The job is a cap that holds two folding blades on a drone's propeller hub, and on which they swing. Volume: 240,000 a year, four to an aircraft.

Measure from the centre of the cap's underside. The hub's top is 3 mm below; only a block in its middle, 3.2 mm along x and 6 mm along y, rises between the blade roots to the cap's underside, which must stay flat there. The hub has two sockets at (±6.5, 0), 3.64 mm wide, with floors 3.7 mm below the datum; M1.6 thread-forming screws, 5 mm long, come up through a 1.1 mm web under each. The blade roots are 8 mm across and 2.8 mm thick, with 3.8 mm bores, and must swing freely when the screws are tight.

Two more screws, with 4 mm heads, are driven from above at (0, ±6.8) after the cap is on. Keep clear of them.

Each blade pulls outward with about 50 N at 8,600 rpm.

Tight screws and free blades only go together if something else takes the clamping. So the cap has two posts of 3.6 mm that reach the floors of the hub's sockets. The screws pull the posts down, and the roots keep 0.2 mm of play in height.

Each post is held at both ends. Even treated as a cantilever, with 50 N acting 1.5 mm from the cap, it sees about 17 MPa, which glass-filled nylon bears easily. Posts and cap are one moulding, so there are no loose pins to fit.

The cap is 22.2 mm long, to cover both roots, and 9.2 mm wide, which leaves 0.2 mm beside the heads of the other screws. It is 2.4 mm thick. The pilot holes run up through the posts and stop 1 mm below the top, which stays closed. The upper edges are rounded by 0.5 mm.

The model, in FreeCAD:

```python
"""Hub cap."""

import math

import FreeCAD as App
import Part
from FreeCAD import Vector

SIDES = (1, -1)  # toward +x, toward -x
SMALL_PILOT = 1.3
BLADE_PIVOT = 6.5
HUB_H = 4.2
ROOT_H = 2.8
CAP_W = 9.2
CAP_H = 2.4
PIN_D = 3.6
BLADE_PLAY = 0.1
HUB_SPIGOT = 0.7


def lean(height, draft):
    return abs(height) * math.tan(math.radians(draft))


def post(d, z0, z1, at, draft):
    """A boss or a core pin of diameter d at z0, narrower at z1."""
    return Part.makeCone(d / 2, d / 2 - lean(z1 - z0, draft), abs(z1 - z0), Vector(*at, z0), Vector(0, 0, z1 - z0))


def pin(d, z0, z1, at):
    return Part.makeCylinder(d / 2, abs(z1 - z0), Vector(*at, z0), Vector(0, 0, z1 - z0))


def pilot(d, mouth, floor, at):
    """The pilot hole of a screw boss, with a lead-in."""
    way = math.copysign(0.25, floor - mouth)
    return pin(d, mouth, floor, at).fuse(post(d + 0.7, mouth - way * 0.4, mouth + way * 1.2, at, 45))


def rounded_rectangle(length, width, radius, z):
    x, y = length / 2 - radius, width / 2 - radius
    arcs = [
        Part.makeCircle(radius, Vector(cx, cy, z), Vector(0, 0, 1), 90 * i, 90 * (i + 1))
        for i, (cx, cy) in enumerate([(x, y), (-x, y), (-x, -y), (x, -y)])
    ]
    edges = []
    for arc, following in zip(arcs, arcs[1:] + arcs[:1]):
        start = arc.valueAt(arc.LastParameter)
        end = following.valueAt(following.FirstParameter)
        edges += [arc, Part.makeLine(start, end)]
    return Part.Wire(edges)


BLADE_PINS = [(s * BLADE_PIVOT, 0) for s in SIDES]
CAP_Z = HUB_H + ROOT_H + 2 * BLADE_PLAY


def make_hub_cap():
    length = 2 * BLADE_PIVOT + CAP_W
    inset = lean(CAP_H, 1)
    bottom = rounded_rectangle(length, CAP_W, 3.8, 0)
    top = rounded_rectangle(length - 2 * inset, CAP_W - 2 * inset, 3.8 - inset, CAP_H)
    cap = Part.makeLoft([bottom, top], True, True)
    cap = cap.makeFillet(0.5, [e for e in cap.Edges if e.CenterOfMass.z > CAP_H - 0.01])
    tip = HUB_H - HUB_SPIGOT - CAP_Z
    for at in BLADE_PINS:  # the blades' posts centre the cap in the hub and take the screws' load
        cap = cap.fuse([pin(PIN_D, 0, tip + 0.2, at), post(PIN_D, tip + 0.2, tip, at, 45)])
        cap = cap.cut(pilot(SMALL_PILOT, tip, CAP_H - 1, at))
    return cap.removeSplitter()


result = make_hub_cap()
Part.show(result)
```
